- Extends the left outer upright of a two-stage lift mast, and carries the top guide roller for the inner mast.
- The upright below is a channel 120.65 mm deep and 50.8 mm wide, walls 15.9 mm, open toward the mast's middle. Datum: its upper end and rear face.
- Roller: 87 mm diameter, centre 172 mm up and 84.5 mm forward of the rear face, on a stub with a 30 mm pilot 10 mm long.
- Load: about 14 kN forward, 35 mm inboard of the web, with the rated load at full lift.
- With the mast down, a head plate surrounds the upright's outer, rear and inner sides with 4 mm to spare. Its top is then 245 mm above the datum, and nothing may stand above it.
- A splice plate can lie against the rear.
- 100 a year; indoors.

The roller reaches 84.5 + 43.5 = 128 mm forward of the rear face. The channel's front flange lies between 105 and 121 mm, so it can't continue up here. An angle keeps the web and the rear flange and leaves the front open. No rolled angle is sold with these legs, so it is a short length of the upright's own S355 channel with the front flange sawn off; the upright itself then needs no long notch.

Its legs are 120.65 and 50.8 mm and 15.9 mm thick, so both faces line up with the channel for a butt weld and stay inside the head plate's slot. At that joint the roller gives 14 kN × 172 mm = 2.4 kN·m, or about 70 MPa in the angle alone, with its sideways bending counted. The load acts 43 mm from the web's middle, and so also twists the angle with 14 kN × 43 mm = 0.6 kN·m, or 46 MPa of shear. Together they equal about 105 MPa, under a third of the steel's yield strength of 355 MPa. The splice plate relieves the weld further.

A length of 237 mm leaves metal above the roller's hole and ends 8 mm under the lowered head's top. The hole is 30.5 mm, so the stub can be set true before it is welded.

CAD program (CadQuery, mm):

```python
"""Left mast horn."""

import cadquery as cq

ROLLER_SET = 0.85
MAST_STUB = (30, 10, 55)
STUB_PLAY = 0.5
MAST_DEPTH = 120.65
MAST_WALL = 15.875
INNER_Y = -1297
OUTER_Y = -1272
OUTER_Z = (70, 1848)
OUTER_W = 50.8
HORN_TOP = 2085
OUTER_BACK = OUTER_Y + MAST_DEPTH / 2
TOP_ROLLER = (INNER_Y + ROLLER_SET, 2020)  # on the outer mast

roller_z = TOP_ROLLER[1] - OUTER_Z[1]

stub_hole = (
    cq.Workplane("YZ")
    .moveTo(OUTER_BACK - TOP_ROLLER[0], roller_z)
    .circle((MAST_STUB[0] + STUB_PLAY) / 2)
    .extrude(OUTER_W, both=True)
)

result = (
    cq.Workplane("XY")
    .polyline([
        (0, 0),
        (OUTER_W, 0),
        (OUTER_W, MAST_WALL),
        (MAST_WALL, MAST_WALL),
        (MAST_WALL, MAST_DEPTH),
        (0, MAST_DEPTH),
    ])
    .close()
    .extrude(HORN_TOP - OUTER_Z[1])
    .cut(stub_hole)
)
```
